Our multicopter's round hull is a welded shell of 1.2 mm aluminium 5052 with a large hatch in its top. Six arms, 60 degrees apart from 0, each bring up to 47 N m of bending into its side, and the open rim is too soft in torsion. I need a wall that ties floor to ledge all round.

Datum: the floor's inner face and the hull's axis. The ledge's underside is 81.6 mm up. Battery corners reach a radius of 160.8 mm, at 34, 146, 214 and 326 degrees, and the floor is flat to 162. The canopy's six hooks turn close under the ledge, 4 mm deep and out to a radius of 159.8 mm, each from 4 degrees before to 15 degrees past its place at 0, 55, 125, 180, 235 or 305 degrees.

Leads cross the wall in line with every arm but the one at 0, 17 to 52 mm up and within 16 mm of the arm's line. At 90 degrees they cross 56 to 60 mm up, over 78 mm of width. At 270 degrees they cross 20 mm and 64 to 66 mm up, over 66 mm. There, a lamp 27 mm up and two buttons 60 mm up, 20 mm to each side, also need their nuts, up to 26 mm across, fitted from inside. 150 a year.

The wall must join floor and ledge all round, so that rim, side and floor act as one closed tube in torsion. Only 1.2 mm of radius is free between batteries and the floor's edge, which rules out flanges. A plain strip of 0.8 mm sheet at 161 mm inside radius fits, stitch welded along both edges. 5052 matches the shell and welds well. The stitches under the ledge are laid from the hatch, so their beads lie inside the wall. A bead of about 2 mm there would jam a hook, which passes 1.2 mm from the wall, or rub a battery corner, which comes within 0.2 mm. So these stitches keep off the hooks' tracks, and 5 degrees to each side of the battery corners.

It is laser cut flat, about 1014 mm long, with all openings in it, then rolled and butt welded between two arms, at 22 degrees, where this bead too is clear of the hooks and the battery corners. That needs no tool of its own.

Each arm gets a window 40 x 42 mm, the one at 0 degrees too, though no lead crosses there. The one at 90 degrees is 92 x 22 mm for the row of leads, and the one at 270 degrees is 88 x 54 mm, so that nuts and fingers pass too. All corners have a 10 mm radius to keep stress down. Whole bands of 14.8 mm below and 12.8 mm above the windows run right round, and at least 17 mm of wall stands between neighbours.

The model, in OpenSCAD:

```openscad
// Hull ring. z = 0 is the floor's inner face; BELLY_Z, LEDGE_Z and the windows' heights count from the ground.

$fn = 96;

ARMS = [0:5];
SHELL_WALL = 1.2;
BELLY_Z = 350;
LEDGE_Z = 434;
// a wall from floor to ledge: it closes the hull's rim into a torsion box, which ties the roots of the six arms together
RING_R = 161;
RING_T = 0.8;
// for leads and nuts: bearing, height, width, depth
RING_WINDOWS = [
    for (k = ARMS) [60 * k, 387, 40, 42],
    [90, 409, 92, 22],
    [270, 393, 88, 54]
];
RING_WINDOW_R = 10;
FLOOR_Z = BELLY_Z + SHELL_WALL;
RING_H = LEDGE_Z - BELLY_Z - 2 * SHELL_WALL;

module ring(bore, outside, height) {
    linear_extrude(height)
        difference() {
            circle(d = outside, $fn = 360);
            circle(d = bore, $fn = 360);
        }
}

module rounded_rectangle(width, depth, r) {
    offset(r = r)
        square([width - 2 * r, depth - 2 * r], center = true);
}

difference() {
    ring(2 * RING_R, 2 * (RING_R + RING_T), RING_H);

    for (w = RING_WINDOWS)
        rotate([0, 0, w[0]])
            translate([0, 0, w[1] - FLOOR_Z])
                rotate([90, 0, 90])
                    linear_extrude(2 * RING_R)
                        rounded_rectangle(w[2], w[3], RING_WINDOW_R);
}
```
